Behind a slim aluminium column, 110 mm wide, 15 thick and 458 tall, we need a brace against 10 N m that pulls the column forward. A bundle of cables and air tubes, 24 mm thick, has to cross the brace's plane.

Measure back from the column's rear face and up from the foot's top. The foot extends 72 mm back and has an M6 screw coming up 45 mm back. The column sends M6 screws through on its centre line, 40 and 300 mm up. All stand 11.5 mm proud.

The bundle crosses 28 mm back and about 142 mm up, at a slope, and needs height to settle. Screw heads on the foot, 35 mm either side of the centre line, must stay reachable from above. The yearly need is 20.

Unbraced, the column would bend forward by half a millimetre at the top. A plate on edge behind it holds it back. The foot's screw takes the pull, about 10,000 / 60 = 170 N, measured from the column's front face.

The plate is 370 mm high, so it reaches above the upper screw. It uses the full 72 mm at the foot and tapers to 30 mm at the top, since the bending falls off toward the upper screw. A thickness of 15 mm holds M6 threads in the edges and leaves the foot's screws clear.

The bundle passes through a slot 30 wide and 116 high, from 80 to 196 mm up. Its height lets the bundle cross at its own slope. About 10 mm of metal remains on each side, ample for a couple of only 38 N between the two column screws.

It is milled from 6061 plate, faced in soft jaws, tapped 14 mm deep in a jig and anodised.

The model, in build123d:

```python
"""Tall gusset, drawn lying flat: x runs forward, with the column's rear face at -40; y runs up, with the foot's top at 20."""

import math
from functools import cache
from build123d import *

PITCH = {3: 0.5, 4: 0.7, 5: 0.8, 6: 1, 8: 1.25, 10: 1.5}  # ISO 261 coarse
TAP_DRILL = {3: 2.5, 4: 3.3, 5: 4.2, 6: 5, 8: 6.8, 10: 8.5}
COLUMN_T = 15
FOOT_Y, FOOT_T = (-112, 44), 20
ADAPTOR_T = 25
COLUMN_FACE = -ADAPTOR_T - COLUMN_T
GUSSET_T = 15
TALL_TOP, TALL_TOP_W, TALL_SLOT, TALL_SLOT_AT, TALL_SCREWS, TALL_FOOT_SCREW = 390, 30, (30, 116), (-66, 158), (60, 320), -85
UP = (0, 0, 1)
FRONT = (0, -1, 0)
CUT = Mode.SUBTRACT
ON_BASE = (Align.CENTER, Align.CENTER, Align.MIN)


def spot(x, y, z, way=UP, along=None):
    """A place whose z axis points the given way: out of the work, for a hole or a screw."""
    return Plane((x, y, z), x_dir=along, z_dir=way).location


def barrel(d, z0, z1, places=(Location(),), mode=Mode.ADD):
    with Locations(*[place * Pos(0, 0, min(z0, z1)) for place in places]):
        Cylinder(d / 2, abs(z1 - z0), align=ON_BASE, mode=mode)


def drill(places, d, depth):
    barrel(d, -depth, 0, places, CUT)


def tap(places, m, depth):
    """A blind thread, with three pitches of tap drill under it."""
    drill(places, m, depth)
    drill(places, TAP_DRILL[m], depth + 3 * PITCH[m])


def gusset(back, toe, top, top_w, m, screws, foot_screw, slot=None, slot_at=None):
    """A tapered plate that stands on a foot with its upright edge at back, tapped in both edges."""
    way = math.copysign(1, toe - back)
    with BuildPart() as plate:
        with BuildSketch() as outline:
            Polygon(*[(back, FOOT_T), (toe, FOOT_T), (back + way * top_w, top), (back, top)][:: int(way)], align=None)
            fillet(outline.vertices().sort_by_distance((toe, top, 0))[0], 8)
            if slot:
                with Locations(slot_at):
                    SlotOverall(slot[1], slot[0], rotation=90, mode=CUT)
        extrude(amount=GUSSET_T, dir=UP)
        tap([spot(back, z, GUSSET_T / 2, (-way, 0, 0)) for z in screws] + [spot(foot_screw, FOOT_T, GUSSET_T / 2, FRONT)], m, 14)
    return plate.part


@cache
def make_tall_gusset():
    return gusset(COLUMN_FACE, FOOT_Y[0], TALL_TOP, TALL_TOP_W, 6, TALL_SCREWS, TALL_FOOT_SCREW, TALL_SLOT, TALL_SLOT_AT)


result = make_tall_gusset()
```
